- In a 10 kV switch cubicle, it parts the operator's mechanism and its wiring from the live room behind, and carries that mechanism's rear bearings.
- Datum: cubicle's middle (x), front (y, inward) and floor (z).
- Cubicle sides at x ±398, top at z 2000. Coupling bolts pass the sides at y 60, z 1900. The top's screws reach down to z 1988.5 at x ±380, y 90. A door below ends at z 1225.
- The bearings need a front face at y 87. Live bars start at y 220 and need 125 of air.
- A 25 mm shaft passes at x −180, z 1420; another ends at y 87, at x 70 and the same height. Two 12 mm pivots turn at the same x, z 1610; each puts up to 300 N on this part.
- A moving link passes downward within x 84 to 138, y 52 to 59.
- Wires pass downward at x −368, y 40, in a grommet for a 26 mm hole.
- 200 a year.

The position is nearly given: bearings at y 87 and live bars at y 220. A 3 mm sheet ends at y 90 and leaves 130 mm of air.

It has to be a floor as well as a wall, or a dropped screw would fall into the live room. So the bottom edge folds forward into a ledge 85 mm deep, at z 1230. The sides fold forward by 25 mm for welding to the cubicle. The upper corners are notched, 6 x 115 mm, round the coupling bolts. That takes off the side folds alone; the bolts' middles at y 60 lie 27 mm in front of the sheet. Notches 40 mm wide would go through the sheet as well, and leave two holes into the live room that a hand can pass. The top's screws would meet the sheet's upper edge at z 1995, so from x 373 outward on both sides that edge ends at z 1987, 1.5 mm under their tips. The 11 mm left under the flanges of the cubicle's sides, and the 6 mm beside the sheet, pass no finger.

Both shafts run in bosses welded on the front, so the sheet only clears them with 26 mm holes. The pivots run in the sheet itself, in 12.2 mm holes: 300 N / (12 × 3) = 8 MPa. The ledge has a slot 62 mm wide for the link, 4 mm clear each side. The link goes in from the front, so the slot is open from y 64 out to the front edge at y 5, and a dropped screw would fall through in front of the link. Two holes tapped M4 beside the slot, at x 70 and 152, y 26.5, therefore take a plate that shuts it from y 5 to 48 once the link is in. I ask the mechanism's designer for that plate: 100 x 43 mm, of 2 mm steel, with two 4.5 mm holes 82 mm apart on its long centre line, and two screws M4 x 8. The link's own way, 62 x 16 mm, stays open and can still pass a small screw beside the link, so the room below must be dead before any screw above it is undone.

I use plain S235, laser cut and folded, and zinc plate it after the bosses and posts are welded on. Galvanised sheet would lose its coat round every one of those welds.

CAD program (FreeCAD, mm):

```python
"""Mechanism wall."""

import math

import FreeCAD as App
import Part
from FreeCAD import Vector

SKIN = 2
BEND = 3
CABINET_W = 800
CABINET_H = 2000
POLE_X = -180
INNER_W = CABINET_W - 2 * SKIN
COUPLING_Z = (150, 1900)
DECK_Z = 1395
SHELL_FLANGE = 25
SHAFT_Z = DECK_Z + SHELL_FLANGE
SHAFT_D = 25
EARTH_X = 70
MECHANISM_Z, MECHANISM_Y, MECHANISM_T = 1230, 87, 3  # foot, front face and sheet of the wall that carries the mechanism
CAM_Y = 44
TOGGLE_UP = 190
GROMMET_HOLE = 26
RISER_AT = (-368, 40)
UP = Vector(0, 0, 1)
RIGHT = Vector(1, 0, 0)
OUT = Vector(0, -1, 0)
IN = Vector(0, 1, 0)


def block(x, y, z):
    return Part.makeBox(max(x) - min(x), max(y) - min(y), max(z) - min(z), Vector(min(x), min(y), min(z)))


def holes(d, axis, span, spots):
    """Cylinders over a span of an axis. Spots are in (x, z) for Y and in (x, y) for Z."""
    low, depth = min(span), max(span) - min(span)
    if axis == "Y":
        return [Part.makeCylinder(d / 2, depth, Vector(u, low, v), IN) for u, v in spots]
    return [Part.makeCylinder(d / 2, depth, Vector(u, v, low), UP) for u, v in spots]


def fold(start, inward, run, depth, t, r=BEND):
    """An edge of the sheet folded up towards OUT, with the inside radius r. It begins where the flat sheet ends."""
    bend = r + t
    s = math.sqrt(0.5)

    def at(a, b):
        return start + inward * a + OUT * b

    section = Part.Wire([
        Part.Arc(at(0, 0), at(-bend * s, bend - bend * s), at(-bend, bend)).toShape(),
        Part.LineSegment(at(-bend, bend), at(-bend, depth)).toShape(),
        Part.LineSegment(at(-bend, depth), at(-r, depth)).toShape(),
        Part.LineSegment(at(-r, depth), at(-r, bend)).toShape(),
        Part.Arc(at(-r, bend), at(-r * s, bend - r * s), at(0, t)).toShape(),
        Part.LineSegment(at(0, t), at(0, 0)).toShape(),
    ])
    return Part.Face(section).extrude(run)


SHAFTS = [(x, SHAFT_Z) for x in (POLE_X, EARTH_X)]
TRUNNIONS = [(x, SHAFT_Z + TOGGLE_UP) for x in (POLE_X, EARTH_X)]
WALL_SPAN, LEDGE_SPAN = (MECHANISM_Y, MECHANISM_Y + MECHANISM_T), (MECHANISM_Z, MECHANISM_Z + MECHANISM_T)


def mechanism_wall():
    """Parts the low-voltage room behind the fascia from the HV rooms."""
    top, back = CABINET_H - 5, WALL_SPAN[1]
    bend = BEND + MECHANISM_T
    side, foot = INNER_W / 2 - bend, MECHANISM_Z + bend
    left, right = Vector(-side, back, foot), Vector(side, back, foot)
    high = COUPLING_Z[-1] - 20 - foot  # the side folds end under the coupling bolts
    sheet = block((-side, side), WALL_SPAN, (foot, top))
    wall = sheet.multiFuse([
        fold(left, UP, RIGHT * (2 * side), back - 5, MECHANISM_T),
        fold(right, -RIGHT, UP * high, 25, MECHANISM_T),
        fold(left, RIGHT, UP * high, 25, MECHANISM_T),
    ]).removeSplitter()

    # the sheet's upper edge is lower under the top's screws
    corners = [block((x - 25, x + 25), (0, back), (top - 8, top + 8)) for x in (-INNER_W / 2, INNER_W / 2)]
    return wall.cut(corners + holes(GROMMET_HOLE, "Z", LEDGE_SPAN, [RISER_AT]))


def drive_holes():
    return [
        *holes(SHAFT_D + 1, "Y", WALL_SPAN, SHAFTS),
        *holes(12.2, "Y", WALL_SPAN, TRUNNIONS),
        block((EARTH_X + 10, EARTH_X + 72), (0, CAM_Y + 20), LEDGE_SPAN),  # the earthing link's way
        *holes(3.3, "Z", LEDGE_SPAN, [(EARTH_X, 26.5), (EARTH_X + 82, 26.5)]),  # tapped M4, for the plate in front of the link
    ]


result = mechanism_wall().cut(drive_holes()).removeSplitter()
Part.show(result)
```
